- Inner side of the left track frame on a magnetic crawler; passes over 4 mm weld beads outdoors. 200 a year.
- Datum (mm): x rearward from midway between the axles, z up from the steel.
- Hull wall: M4 threads at x ±75, z 36 and 54. Its face lies 14 inboard of the posts' ends.
- Two posts on the belt side: M4 threads at x ±100, z 17.5 and 54.5; 4 mm dowels at z 27. Their screws come from the hull side, with heads 2.2 high.
- Drive bearing housing: 46 across, 14 long, at x 142.9, z 37; it locates the plate.
- Idler axle: 12 across with flats 10 apart, at x −142.9, z 37, crossed by an M4 thread along x. It must adjust 2 forward and 4 back, then stay fixed, under 750 N rearward.

The idler's 750 N runs along the plate toward the drive housing, so it is mainly a strut. I mill it from 6061-T6, 10 mm thick. Windows leave strips 4.5 mm high above and below. The lower one lies closer to the pull and carries about 580 N on 45 mm², or 13 MPa.

That leaves 4 mm of the 14 between posts and hull. Two ribs fill it where the hull screws pass, and everywhere else the gap stays open for the post screws' heads.

At the rear a 54 mm ring fits round the housing. Its lowest point is 10 mm above the steel, clear of the weld beads; the underside between the posts arches up to 27.5.

The axle slides in a slot 18 mm long and 10.1 high, whose flats keep it from turning. A tension screw sits on a flat seat deep in the nose, and a set screw from below locks the axle.

CAD program (FreeCAD, mm):

```python
"""Left inner plate. x is the brief's x, y is the height above the steel, and z runs outboard from the plate's hull-side face, on which the ribs stand."""

import FreeCAD as App
import Part
from FreeCAD import Vector
from math import hypot

ENDS = (-1, 1)
CLEAR = {2.5: 2.9, 3: 3.4, 4: 4.5, 5: 5.5}  # clearance holes
LEAD_IN = 0.4
DOWEL_SLIP = 4.02
BELT_PITCH, BELT_TEETH, PULLEY_TEETH = 9.525, 80, 20
BELT_R = 30
BELT_BACK = 2.5
WHEELBASE = (BELT_TEETH - PULLEY_TEETH) / 2 * BELT_PITCH
AXLE_X, TRACK_Y = WHEELBASE / 2, 122
PAD_T = 4.5
AXLE_Z = BELT_R + BELT_BACK + PAD_T
PLATE_T = 10
PLATE_GAP = 46
INNER_Y = TRACK_Y - PLATE_GAP / 2
PLATE_LOW, PLATE_TOP, PLATE_NOSE, PLATE_TAIL, SHOULDER_X = 12.5, 63.5, -171, 163.5, 113.5
NOSE_EDGE, TAIL_EDGE, HEEL_X = (20.5, 51), (21.5, 52), (-144, 150)
ARCH_Z, ARCH_TOP_X, ARCH_FOOT_X, ARCH_R = 27.5, 66, 93, 12
POCKET_R = 4.5
INNER_WINDOWS = [(-66, -3, 32, 59), (3, 66, 32, 59), (-128, -108, 19, 55), (-94, -82, 24, 58), (82, 94, 24, 58)]
INNER_RING_D = 54
POST_X = 100
POST_Z = 36
POST_SCREWS = 37
DOWEL_Z = 27
RIB_X, RIB_W = 75, 12  # two ribs stand the inner plate off the hull
MOUNTS = [(end * RIB_X, z) for end in ENDS for z in (36, 54)]
AXLE_FLATS = 10
AXLE_PLAY = 0.1
AXLE_SLOT_R = 3.2
PULL, SLACK = 2, 4  # tension travel either way; each run is set to 750 N, at which 33 N lift the middle of the upper one by 3
CLAMP_IN = 4
CLAMP_THREAD = 11
TENSION_SEAT_X, TENSION_BORE = -165, 7.5
HULL_Y = 85
RIB_H = INNER_Y - PLATE_T - HULL_Y
SHAFT_D = 12
HOUSING_D = 46

POST_SCREW_AT = [at for end in ENDS for at in ((end * POST_X, POST_Z - POST_SCREWS / 2), (end * POST_X, POST_Z + POST_SCREWS / 2))]
DOWEL_AT = [(end * POST_X, DOWEL_Z) for end in ENDS]


def rounded_window(x0, x1, y0, y1, radius):
    """A cutter through the plate, with rounded upright edges."""
    box = Part.makeBox(x1 - x0, y1 - y0, PLATE_T, Vector(x0, y0, 0))
    return box.makeFillet(radius, [e for e in box.Edges if abs(e.CenterOfMass.z - PLATE_T / 2) < 0.01])


def pierce(diameter, places, depth):
    """Holes through a sheet or plate, from places on its outside."""
    return [Part.makeCylinder(diameter / 2, depth, Vector(x, y, PLATE_T - depth)) for x, y in places]


def plate_outline():
    return [(HEEL_X[1], PLATE_LOW), (PLATE_TAIL, TAIL_EDGE[0]), (PLATE_TAIL, TAIL_EDGE[1]), (SHOULDER_X, PLATE_TOP),
            (-SHOULDER_X, PLATE_TOP), (PLATE_NOSE, NOSE_EDGE[1]), (PLATE_NOSE, NOSE_EDGE[0]), (HEEL_X[0], PLATE_LOW)]


def plate_blank(thickness):
    points = plate_outline() + [(-ARCH_FOOT_X, PLATE_LOW), (-ARCH_TOP_X, ARCH_Z), (ARCH_TOP_X, ARCH_Z), (ARCH_FOOT_X, PLATE_LOW)]
    corners = [Vector(x, y, 0) for x, y in points]
    blank = Part.Face(Part.makePolygon(corners + corners[:1])).extrude(Vector(0, 0, thickness))
    arch_edges = [e for e in blank.Edges
                  if abs(e.CenterOfMass.y - ARCH_Z) < 0.1 and abs(e.CenterOfMass.z - thickness / 2) < 0.01]
    return blank.makeFillet(ARCH_R, arch_edges)


def axle_slot():
    x = (SLACK - PULL) / 2 - AXLE_X
    length, height = SHAFT_D + PULL + SLACK, AXLE_FLATS + AXLE_PLAY
    return rounded_window(x - length / 2, x + length / 2, AXLE_Z - height / 2, AXLE_Z + height / 2, AXLE_SLOT_R)


def housing_bore():
    """The bearing housing's bore, with a lead-in at both ends."""
    r = HOUSING_D / 2
    return [Part.makeCylinder(r, PLATE_T, Vector(AXLE_X, AXLE_Z, 0)),
            Part.makeCone(r + LEAD_IN, r, LEAD_IN, Vector(AXLE_X, AXLE_Z, 0)),
            Part.makeCone(r, r + LEAD_IN, LEAD_IN, Vector(AXLE_X, AXLE_Z, PLATE_T - LEAD_IN))]


def tension_hole():
    """The tension screw's head lies deep in the plate's nose, on a flat seat."""
    depth, end = TENSION_SEAT_X - PLATE_NOSE, AXLE_X + TENSION_SEAT_X
    return [Part.makeCylinder(TENSION_BORE / 2, depth, Vector(PLATE_NOSE, AXLE_Z, PLATE_T / 2), Vector(1, 0, 0)),
            Part.makeCylinder(CLEAR[4] / 2, -end, Vector(TENSION_SEAT_X, AXLE_Z, PLATE_T / 2), Vector(1, 0, 0))]


CLAMP_DEPTH = AXLE_Z - (AXLE_FLATS + AXLE_PLAY) / 2 - PLATE_LOW


def clamp_hole():
    """The set screw's way up to the axle's slot, tapped at its far end."""
    start = CLAMP_DEPTH - CLAMP_THREAD
    z = PLATE_T - CLAMP_IN
    return [Part.makeCylinder(CLEAR[4] / 2, start, Vector(-AXLE_X, PLATE_LOW, z), Vector(0, 1, 0)),
            Part.makeCylinder(4 / 2, CLAMP_THREAD + 1, Vector(-AXLE_X, PLATE_LOW + start, z), Vector(0, 1, 0))]


# The plate ends in a ring around the tail axle
plate = plate_blank(PLATE_T)
plate = plate.cut(Part.makeBox(INNER_RING_D, 2 * INNER_RING_D, PLATE_T, Vector(AXLE_X, AXLE_Z - INNER_RING_D, 0)))
plate = plate.fuse(Part.makeCylinder(INNER_RING_D / 2, PLATE_T, Vector(AXLE_X, AXLE_Z, 0))).removeSplitter()
ring_edges = [e for e in plate.Edges
              if abs(e.CenterOfMass.z - PLATE_T / 2) < 0.01
              and abs(hypot(e.CenterOfMass.x - AXLE_X, e.CenterOfMass.y - AXLE_Z) - INNER_RING_D / 2) < 0.01
              and e.CenterOfMass.x < AXLE_X - 1]
plate = plate.makeFillet(ARCH_R, ring_edges)

for window in INNER_WINDOWS:
    plate = plate.cut(rounded_window(*window, POCKET_R))
plate = plate.cut(axle_slot())

# Ribs
rib_blank = plate_blank(RIB_H).translated(Vector(0, 0, -RIB_H))
ribs = [rib_blank.common(Part.makeBox(RIB_W, 2 * AXLE_Z, RIB_H, Vector(end * RIB_X - RIB_W / 2, 0, -RIB_H))) for end in ENDS]
plate = plate.multiFuse(ribs).removeSplitter()

# Bores and screw holes
holes = housing_bore()
holes += pierce(CLEAR[4], POST_SCREW_AT + MOUNTS, PLATE_T + RIB_H)
holes += pierce(DOWEL_SLIP, DOWEL_AT, PLATE_T)
holes += tension_hole()
holes += clamp_hole()
for hole in holes:
    plate = plate.cut(hole)

result = plate.removeSplitter()
Part.show(result)
```
